Each rotor arm on our drone is a carbon tube, 20 mm outside and 18 mm inside. A split clamp with one M3 screw grips its last 12 mm and carries the motor. Thin carbon doesn't like being squeezed, so we want something inside the tube's end to back it up.

A 2 mm pin also enters from one side, 6 mm from the tube's end, to keep the rotor upright; it should bear in your part as well as in the tube. Three motor leads, 3.5 mm in diameter, come out through the same end. They lie side by side at 3.6 mm spacing, in a row 4.2 mm off the tube's axis, and they must not be pinched. The rotor lifts up to 34 N and the motor's torque peaks at 0.8 N m. There are four arms per aircraft, so 2,000 a year. Conditions are dry and dusty, with constant vibration.

The leads decide the bore. The outer two have their centres 5.5 mm from the tube's axis and reach out to 7.3 mm, so a 15 mm bore clears them by 0.2 mm. With so little room the leads will touch the bore when the arm shakes, and square edges at its ends could wear through the insulation and stop the rotor. Both edges are therefore rounded to a 0.5 mm radius; that still leaves 0.45 mm of flat face at the chamfered end.

That leaves a ring with a wall of only 1.45 mm, which has to resist the clamp's squeeze. Aluminium 6061-T6 does this better than a plastic ring of the same thickness. It is turned from bar and anodised, which also helps to keep it apart from the carbon.

The outside is 17.9 mm, leaving 0.05 mm a side for adhesive in the 18 mm tube. At 14 mm long, the plug backs the whole 12 mm grip and runs 2 mm beyond it, so the clamp's edge doesn't press on bare tube. A 0.5 mm chamfer leads it in. The pin's hole is 2.05 mm, drilled through one wall only, 6 mm from the end.

CAD program (build123d, mm):

```python
"""Arm plug. Bonded into the arm's outer end, it backs the tube under the clamp; z = 0 is that end."""

from build123d import *

ADD = Mode.ADD
CUT = Mode.SUBTRACT
ON_BASE = (Align.CENTER, Align.CENTER, Align.MIN)
GLUE = 0.1
ARM_BORE = 15
BORE_EDGE = 0.5  # radius at both ends, where the motor's leads rub
KEY_HOLE = 2.05
MOUNT_PIN_Z = 6
ARM_PLUG_L = 14
ARM_D, ARM_WALL = 20, 1


def outline(points, plane=Plane.XY, grow=0.0):
    """A polygon on a plane; a third number rounds that corner."""
    with BuildSketch() as sketch:
        with BuildLine():
            Polyline([p[:2] for p in points], close=True)
        make_face()
        for p in points:
            if len(p) > 2:
                fillet(sketch.vertices().sort_by_distance((*p[:2], 0))[0], p[2])
        if grow:
            offset(amount=grow)
    face = sketch.sketch.face()
    return plane * (face if face.normal_at().Z > 0 else -face)


def rod(at, way, d, length, mode=ADD, d_end=None):
    with Locations(Plane(at, z_dir=way)):
        if d_end is None:
            Cylinder(d / 2, length, align=ON_BASE, mode=mode)
        else:
            Cone(d / 2, d_end / 2, length, align=ON_BASE, mode=mode)


def turned(points):
    """A profile of (radius, z) for revolve."""
    return outline(points, Plane.XZ)


FERRULE_SEAT = ARM_D - 2 * ARM_WALL - GLUE

r, bore = FERRULE_SEAT / 2, ARM_BORE / 2
with BuildPart() as plug:
    revolve(turned([(bore, 0, BORE_EDGE), (r, 0), (r, ARM_PLUG_L - 0.5), (r - 0.5, ARM_PLUG_L), (bore, ARM_PLUG_L, BORE_EDGE)]), Axis.Z)
    rod((0, 0, MOUNT_PIN_Z), (1, 0, 0), KEY_HOLE, ARM_D, CUT)

result = plug.part
```
